Middle body of a sealed outdoor servo, 5,000 a year. Datum: centre of the servo's base, z up, axes on y=0, mm.
- Covers 40x20, R2, at z 4.8 and 26.5; M2 screws at x ±17.8, y ±7.8.
- Lower cover: lip 37.4x17.4x0.9 (0.45 high from x -3.5 to 11.5), 0.6 ring round it. Upper cover: room 37.44x17.44, 0.6 ring at its mouth.
- Motor 17.4x18, x -9.45, front z 24, 5 W; pinion 3.52, top z 27.4.
- Driven wheel: 15 across, x -0.75, z 25.75-26.65.
- Bushes: 4x1.65, x -0.75, face z 25.7; 3.5x2.4, x -9.45, face z 30.55, inside a turning hat, bore 7.6. Flanges 0.4 thick, 1 larger.
- Bearing 13x4, x 10, base z 21.5, 470 N.
- Sensor 11x12.4x4.5 below z 18.5, x 10, neck 4; M1.6 screws, y ±4.6.
- Board 15.5x1, underside z 4.8.
- Cable seal, +x wall: 6.9 wide, top z 8.85.

The body has to carry bearing seats, pass 5 W and keep water out. I mill it from 6061-T6 aluminium, which conducts the heat and needs no die, and anodise it.

The motor sits in a 17.43 mm bore, close enough to bond and to pass heat; 1.3 mm of wall is left at the sides. Slots round the corners add cooling surface.

The deck is at z 25.6. A 7 mm tower on it carries the upper bush and clears the hat by 0.3 mm all round. A window of 7.65 mm radius is cut into the tower so that the driven wheel reaches the pinion.

A 1.5 mm spigot with 0.02 mm play lines the upper cover up with the deck. Underneath, a gland 0.5 mm deep squeezes the ring. Two lands hold the board's edges within 0.05 mm; they stand where the lower cover's lip is low, so that cover shuts one way round only. The screw holes are blind and lie outside the rings.

CAD program (CadQuery, mm):

```python
"""Middle case."""

from math import radians, sqrt, tan
import cadquery as cq

case_l, case_w, case_r = 40, 20, 2
low_seam = 4.8
high_seam = 26.5
lead_in = 0.2
output_x = 10
slot_z, slot_h, slot_pitch, slots, slot_depth = 11, 1, 2, 5, 0.8  # cooling slots
slot_x, slot_y, slot_cutter = 16.5, 6.8, 8  # where the slots begin to run out
slot_offset = slot_cutter / 2 - slot_depth
screw_x, screw_y = 17.8, 7.8
screw_d = 2
top_tap, bottom_tap, tap_drill, drill_past = 4.8, 6.2, 1.6, 1.2
lip_l, lip_w, lip_cut, lip_r = 37.4, 17.4, 5, 3.2
lip_t = 0.7
lip_play = 0.05
spigot_t = 1
spigot_h = 1.5
gland_w = 0.75
gland_h = 0.5
land_x, land_l, land_ramp, land_r, land_play = 4, 10, 30, 2.1, 0.05
lip_gap_l = 15


def pitch_r(module, teeth):
    return module * teeth / 2


motor_pinion_r, first_wheel_r = pitch_r(0.3, 9), pitch_r(0.3, 49)
first_pinion_r, second_wheel_r = pitch_r(0.3, 12), pitch_r(0.3, 46)
third_pinion_r, output_gear_r = pitch_r(0.5, 10), pitch_r(0.5, 33)
centre_x = output_x - output_gear_r - third_pinion_r
second_x = centre_x - second_wheel_r - first_pinion_r
motor_x = centre_x - first_wheel_r - motor_pinion_r
bush_wall, bush_flange_w, bush_flange_h, bush_proud, flange_play = 0.75, 0.5, 0.4, 0.1, 0.1
pin_bush_d = 2 + 2 * bush_wall
foot_bush_d, foot_bush_l = 2.5 + 2 * bush_wall, 1.65
deck_z = 24
deck_top = 25.6
tower_d, tower_z, window_z, window_r = 7, 30.45, 27.8, 7.65
bush_seat_l, bush_pilot_l, bush_lead_in, ream_stock = 2.8, 3.3, 0.15, 0.2
tail_bearing_d, outer_ring_bore = 13, 11.2
seat_fit = 0.01
seat_relief = 0.15
tail_z = 21.5
motor_bore = 17.43
pinion_bore = 4.6
deck_screw_y = 4.6
deck_hole, deck_cbore, deck_screw_z = 1.8, 3.3, 19.7
pot_hole = 4.05
bay_end, bay_w, bay_cut, bay_z = 18, 14.7, 3, 18.5
board_t = 1
board_play = 0.25
board_w = lip_w - 2 * (lip_t + board_play)
notch_w = 6.4
notch_z = 8.6
flange_t = 1.4
corners = [(sx * screw_x, sy * screw_y) for sx in (1, -1) for sy in (1, -1)]
deck_screws = [(output_x, side * deck_screw_y) for side in (1, -1)]


def level(z):
    return cq.Workplane("XY", origin=(0, 0, z))


def cylinder(x, z, r, h):
    """An upright cylinder on the middle line, up from z."""
    return level(z).center(x, 0).circle(r).extrude(h)


def seat(d, depth, mouth=lead_in):
    """A flat-bottomed bore with a chamfered mouth, down from z = 0."""
    return (
        cq.Workplane("XZ")
        .polyline([(0, 0), (d / 2 + mouth, 0), (d / 2, -mouth), (d / 2, -depth), (0, -depth)])
        .close()
        .revolve(360, (0, 0, 0), (0, 1, 0))
    )


def seam_block(z, h, grow=0):
    """The outside of the lips, or a line that far outside it, up from z."""
    return (
        level(z)
        .box(lip_l + 2 * grow, lip_w + 2 * grow, h, centered=(True, True, False))
        .edges("|Z")
        .chamfer(lip_cut + grow * (2 - sqrt(2)))
        .edges("|Z")
        .fillet(lip_r + grow)
    )


def board_recess():
    """The room for the board and the bottom cover's lip, narrowed by the two lands."""
    land_y, wall_y = board_w / 2 + land_play, lip_w / 2 + lip_play
    ramp_l = (wall_y - land_y) / tan(radians(land_ramp))
    foot = land_l / 2 + ramp_l
    land = (
        level(low_seam)
        .polyline([
            (land_x - foot, wall_y),
            (land_x - land_l / 2, land_y),
            (land_x + land_l / 2, land_y),
            (land_x + foot, wall_y),
        ])
        .close()
        .extrude(board_t)
    )
    return (
        seam_block(low_seam, board_t, lip_play)
        .cut(land)
        .cut(land.mirror("XZ"))
        .edges("|Z")
        .filter(lambda e: abs(abs(e.Center().x - land_x) - foot) < 1e-3)
        .fillet(land_r)
    )


def bay():
    """The room for potentiometer and capacitor; its long sides leave a narrow ledge for the board's bare margin."""
    return (
        level(low_seam)
        .center(motor_x, 0)
        .box(bay_end - motor_x, bay_w, bay_z - low_seam, centered=(False, True, False))
        .edges("|Z and >X")
        .chamfer(bay_cut)
        .edges("|Z")
        .fillet(lip_r + lip_play)
    )


def bush_seat(d, depth):
    """The reamed seat of a bush and the recess for its flange, down from z = 0."""
    recess = bush_flange_h - bush_proud
    return (
        cq.Workplane("XY")
        .circle(d / 2 + bush_flange_w + flange_play / 2)
        .extrude(-recess)
        .union(seat(d, depth - recess, bush_lead_in).translate((0, 0, -recess)))
    )


def corner_slots():
    """The lowest cooling slot, round all four corners."""
    x, y = case_l / 2 + slot_offset, case_w / 2 + slot_offset
    r = slot_cutter / 2
    bend_x, bend_y = case_l / 2 - case_r, case_w / 2 - case_r
    bend_r = case_r - slot_depth
    k = sqrt(0.5)
    return (
        level(slot_z)
        .moveTo(slot_x - r, y)
        .threePointArc((slot_x - k * r, y - k * r), (slot_x, y - r))
        .lineTo(bend_x, y - r)
        .threePointArc((bend_x + k * bend_r, bend_y + k * bend_r), (x - r, bend_y))
        .lineTo(x - r, slot_y)
        .threePointArc((x - k * r, slot_y - k * r), (x, slot_y - r))
        .lineTo(x, y)
        .close()
        .extrude(slot_h)
        .mirror("YZ", union=True)
        .mirror("XZ", union=True)
    )


case = (
    level(low_seam)
    .box(case_l, case_w, high_seam - low_seam, centered=(True, True, False))
    .edges("|Z")
    .fillet(case_r)
)
slot = corner_slots()
for k in range(slots):
    case = case.cut(slot.translate((0, 0, k * slot_pitch)))

# Gear deck: spigot, tower over the motor pinion with a window that nests the first wheel, seats
case = case.union(seam_block(high_seam, spigot_h).faces(">Z").edges().chamfer(lead_in))
case = case.cut(seam_block(deck_top, tower_z - deck_top, -spigot_t))
tower = cylinder(second_x, deck_top, tower_d / 2, tower_z - deck_top)
case = case.union(tower.faces(">Z").edges().chamfer(lead_in))
case = (
    case.cut(cylinder(centre_x, deck_top, window_r, window_z - deck_top))
    .cut(bush_seat(foot_bush_d, foot_bush_l).translate((centre_x, 0, deck_top)))
    .copyWorkplane(level(deck_top))
    .pushPoints([(centre_x, 0)])
    .hole(foot_bush_d - ream_stock, foot_bush_l + bush_pilot_l - bush_seat_l)
)
case = case.cut(bush_seat(pin_bush_d, tower_z - window_z).translate((second_x, 0, tower_z)))
case = (
    case.cut(seat(tail_bearing_d + seat_fit, deck_top - tail_z).translate((output_x, 0, deck_top)))
    .copyWorkplane(level(deck_top))
    .pushPoints([(output_x, 0)])
    .cboreHole(pot_hole, outer_ring_bore, deck_top - tail_z + seat_relief, deck_top - bay_z)
)
case = (
    case.copyWorkplane(level(tail_z))
    .pushPoints(deck_screws)
    .cboreHole(deck_hole, deck_cbore, tail_z - deck_screw_z, tail_z - bay_z)
)

# From below: seal gland, board recess, motor bore, electronics bay, grommet notch
case = case.cut(seam_block(low_seam, gland_h, gland_w)).cut(board_recess())
gap_y = board_w / 2 + land_play + lead_in
lip_gap = (
    cq.Workplane("YZ", origin=(land_x, 0, low_seam + gland_h))
    .polyline([(-gap_y, 0), (gap_y, 0), (gap_y - lead_in, lead_in), (lead_in - gap_y, lead_in)])
    .close()
    .extrude(lip_gap_l / 2, both=True)
)
case = case.cut(lip_gap).cut(bay())
case = case.cut(cylinder(motor_x, low_seam, motor_bore / 2, deck_z - low_seam))
case = case.cut(cylinder(motor_x, low_seam, pinion_bore / 2, window_z - low_seam))
notch = (
    cq.Workplane("XY")
    .center(case_l / 2, 0)
    .box(2 * (case_l / 2 - bay_end + flange_t), notch_w, notch_z, centered=(True, True, False))
)
case = case.cut(notch)

underside = cq.Workplane(cq.Plane((0, 0, low_seam), (1, 0, 0), (0, 0, -1)))
for face, depth in ((level(high_seam), top_tap), (underside, bottom_tap)):
    case = (
        case.copyWorkplane(face)
        .pushPoints(corners)
        .cboreHole(tap_drill, screw_d, depth, depth + drill_past)
    )

result = case
```
